Dirt-laden air passes from a robot vacuum's brush head into its removable dustbin, and this joint has to be sealed. The mouth of the bin is a rectangular opening, 168 x 19 mm, with a flat face at least 2 mm wide round it.

Opposite, 5.5 mm away, is the head's flat ABS wall. It slides up and down by 8 mm as the head follows the floor. While cleaning it also leans a little, so the gap varies by 0.4 mm either way. The wall is flat for about 5 mm beyond the mouth on every side.

Suction inside is 1 kPa. The bin comes straight out, away from the wall, at every emptying, and the seal stays on it. The seal must not hinder the head, whose own weight of 3 N presses it on the floor. We need 50,000 a year.

With only 3 N to press the head down, a squeezed foam block would drag too much. I use a thin lip that barely touches.

The lip is a ring that flares outward from the mouth, 4 mm over 5 mm of height, and about 0.8 mm thick. It stands 5.9 mm off the bin's face. At the nominal gap the wall bends it by 0.4 mm, and at the widest gap it still just touches. Because it flares outward, the room's air presses on its back and the suction pulls it onto the wall, so it seals harder when the fan runs.

It is moulded in NBR between a cone and its bed. A spigot 3 mm long fits into the mouth and locates it, and a flat flange lies on the bin's face. Both are glued. The spigot's thin wall leaves an opening of 166 x 17 mm.

The bin pulls straight off, so emptying doesn't scrape the lip.

The part in CadQuery (millimetres):

```python
"""Mouth seal. A flared lip all round the bin's mouth; z points at the brush head."""

import cadquery as cq

MOUTH_X = 84
MOUTH_Z = (50, 69)

SEAL_T, SEAL_LIP, SEAL_FLARE, SEAL_SPIGOT = 0.9, 5.9, 4, 3  # the head's back wall bends the lip by 0.4, and suction draws it on


def seal_ring(out):
    return (
        cq.Sketch()
        .rect(2 * (MOUTH_X + out), MOUTH_Z[1] - MOUTH_Z[0] + 2 * out)
        .vertices()
        .fillet(max(out, 0) + 0.3)
        .reset()
    )


def seal_cone(inset):
    return (
        cq.Workplane("XY")
        .placeSketch(
            seal_ring(1.2 - inset).moved(cq.Location((0, 0, SEAL_T))),
            seal_ring(1.2 + SEAL_FLARE - inset).moved(cq.Location((0, 0, SEAL_LIP))),
        )
        .loft(ruled=True)
    )


spigot = cq.Workplane("XY").placeSketch(seal_ring(-0.08)).extrude(-SEAL_SPIGOT)
flange = cq.Workplane("XY").placeSketch(seal_ring(1.2)).extrude(SEAL_T)
lip = seal_cone(0).cut(seal_cone(1.05))
opening = (
    cq.Workplane("XY", origin=(0, 0, -SEAL_SPIGOT))
    .placeSketch(seal_ring(-SEAL_T))
    .extrude(SEAL_SPIGOT + SEAL_T)
)

result = spigot.union(flange).union(lip).cut(opening)
```
